A folding hand fan has a stiff outer slat on each face of its stack, 40,000 a year in all, to protect the pleated cloth and to be pushed by the thumb with up to 1.5 N sideways at the tip. Measured from the axis of the 1.6 mm pivot pin, the stick beside it ends 18 mm below, 5.5 mm wide there, 9 mm at 11.5 mm below and 10.5 mm at 87.5 mm above, its lower corners rounded to 2.5 and 20 mm. They bear face to face up to 6 mm above the pin; beyond, the slat leans 0.35 degrees off that plane. A cloth panel is glued to the inner face from 88 to 192.7 mm, widening from 5.4 to 11.8 mm. On the outside a rubber ring, 4 mm across and 1.6 mm high when pressed with 50 N, swells to 4.7 mm and must stay centred under a 4 mm steel washer. The closed fan may be 16 mm across.

Cherry, grain lengthwise, is light and stiff enough at 2.8 mm. The head follows the stick's outline, so the closed stack is flush. Past a 0.8 mm step at the shoulder the slat widens to 14.4 mm near its tip at 192 mm, which covers all but the outer 1 mm of the cloth, with about 1.3 mm to spare on each side.

The inner face is flat for the glue, and is planed to a 0.35 degree wedge from 6 mm above the pin down to the nose, so the heads bear fully. The hole is 1.85 mm, a running fit. A recess of 5 x 1 mm leaves the swollen rubber 0.15 mm all round, which holds it under the washer, and keeps the washer 0.6 mm off the wood. It costs strength: 1.8 mm of wood remains under it. The sideways push gives 1.5 x 192 / 32 mm³ = 9 MPa there, but prising outward breaks the slat at about 2.2 N.

The outer edges are rounded to 1.5 mm for the hand. The outline is symmetric, so one routed piece serves both faces.

The model, in build123d:

```python
"""Guard, lying flat: the origin is on the pin's axis at mid-thickness, X runs up to the tip, and Z points out of the stack."""

from math import radians, tan
from build123d import *

HEAD, SHOULDER, TIP = 18, 87.5, 192
HEAD_W, SHOULDER_W = 9, 10.5  # widths across the faces
NOSE_W, NOSE_L, NOSE_R, CHEEK_R = 5.5, 6.5, 2.5, 20  # outline of the rounded head
HOLE_D, ROOT_R = 1.85, 1.6  # rivet hole, and the inside corners at the shoulder
GUARD_T, GUARD_EDGE_R = 2.8, 1.5
GUARD_STEP, GUARD_W, GUARD_TIP_R = 0.8, 14.5, 2  # depth of the step at the shoulder, and the tip's face
GUARD_SPLAY = 0.35
TAPER_END = 6  # the wedges run out this far above the rivet
RECESS_D, RECESS_H = 5, 1  # the rubber's seat in the guard, with room to bulge


def slope(degrees):
    return tan(radians(degrees))


def slat_outline(root, end, end_r):
    """Head and gorge, the same on all slats; from the shoulder it steps in to root and runs on to end."""
    half = [(-HEAD, NOSE_W / 2), (NOSE_L - HEAD, HEAD_W / 2), (SHOULDER, SHOULDER_W / 2), root, end]
    with BuildSketch() as outline:
        Polygon(*[(x, -y) for x, y in half], *half[::-1], align=None)
        for (x, y), radius in zip([*half[:2], root, end], [NOSE_R, CHEEK_R, ROOT_R, end_r]):
            fillet([outline.vertices().sort_by_distance((x, side * y, 0))[0] for side in (1, -1)], radius)
    return outline.sketch


def guard_outline():
    return slat_outline((SHOULDER + GUARD_STEP, SHOULDER_W / 2 - GUARD_STEP), (TIP, GUARD_W / 2), GUARD_TIP_R)


with BuildPart() as guard:
    extrude(guard_outline(), GUARD_T / 2, both=True)
    fillet(guard.edges().group_by(Axis.Z)[-1], GUARD_EDGE_R)
    split(bisect_by=Plane((TAPER_END, 0, -GUARD_T / 2), z_dir=(slope(GUARD_SPLAY), 0, 1)), keep=Keep.TOP)
    with Locations((0, 0, GUARD_T / 2)):
        CounterBoreHole(HOLE_D / 2, RECESS_D / 2, RECESS_H)

result = guard.part
```
